Under a robot mower's upright blade motor, a coupling carries the cutting disc. Twenty are needed a year.

Heights count up from the face on which the disc lies.
- Motor shaft: 8 mm, passing right through and ending 4 mm below that face, where it centres the disc. It has a flat, 7.5 mm across, and a 3 mm cross hole at 10.5 mm, square to the flat.
- A spring pin, 3 x 24 mm, rated 6.3 kN in double shear, goes through the cross hole.
- The motor's housing begins at 18 mm.
- Disc: held from below by two M5 x 16 screws, 20 mm apart, through 4 mm of plastic.
- Speed 3500 rpm. The hardest torque is braking, 0.45 N m; a lost blade with its screw leaves 52 N of imbalance.
- The disc must not come loose or rattle. Wet clippings reach it.

A disc at 3500 rpm must run true and must never drop off. The adapter is turned from aluminium 6061-T6, 30 mm across and 15 mm high, with bore and disc face cut in one chucking so that they are square to each other. The height leaves 3 mm under the motor's housing.

The spring pin carries and drives the disc, so the hold on the shaft does not rest on a set screw's friction. Braking puts 450 / 8 = 56 N on each side of it, against more than 3 kN. Its ends lie 3 mm inside the rim. An M4 set screw on the flat, 4.5 mm above the disc's face, takes out the play; 2.5 mm of metal remains between its hole and the pin's.

The two M5 threads lie a quarter turn from pin and set screw, so no holes meet. They leave 3.5 mm of wall to the bore and 2.5 mm to the outside, and give the screws 12 mm of thread. The plastic under their heads creeps, so their grip alone would not hold against vibration: they and the set screw go in with a threadlocker that is safe on plastics.

The model, in build123d:

```python
"""Disc adapter."""

from build123d import *

UP = (0, 0, 1)
SIDES = LEFT, RIGHT = -1, 1
CUT = Mode.SUBTRACT
ADAPTER_D, ADAPTER_H, ADAPTER_BOLT_R, ADAPTER_SET_Z = 30, 15, 10, 4.5
CROSS_PIN, CROSS_PIN_Z = (3, 24), 10.5  # ISO 8752, through adapter and shaft
MOTOR_SHAFT = (8, 26)


def seat(at, way=UP, x_dir=None):
    """A place whose z axis points along way."""
    return Plane(origin=at, x_dir=x_dir, z_dir=way).location


LOW = (Align.CENTER, Align.CENTER, Align.MIN)


def rods(places, d, start, end, mode=Mode.ADD):
    """A cylinder along the z axis of each place."""
    with Locations(*[p * Pos(0, 0, (start + end) / 2) for p in places]):
        Cylinder(d / 2, abs(end - start), mode=mode)


with BuildPart() as adapter:
    Cylinder(ADAPTER_D / 2, ADAPTER_H, align=LOW)
    Hole(MOTOR_SHAFT[0] / 2)
    chamfer(adapter.edges().filter_by(GeomType.CIRCLE), 0.5)
    rods([Pos(s * ADAPTER_BOLT_R, 0, 0) for s in SIDES], 5, 0, ADAPTER_H, CUT)
    rods([seat((0, 0, ADAPTER_SET_Z), (0, 1, 0))], 4, 0, ADAPTER_D, CUT)
    rods([seat((0, 0, CROSS_PIN_Z), (0, 1, 0))], CROSS_PIN[0], -ADAPTER_D, ADAPTER_D, CUT)

result = adapter.part
```
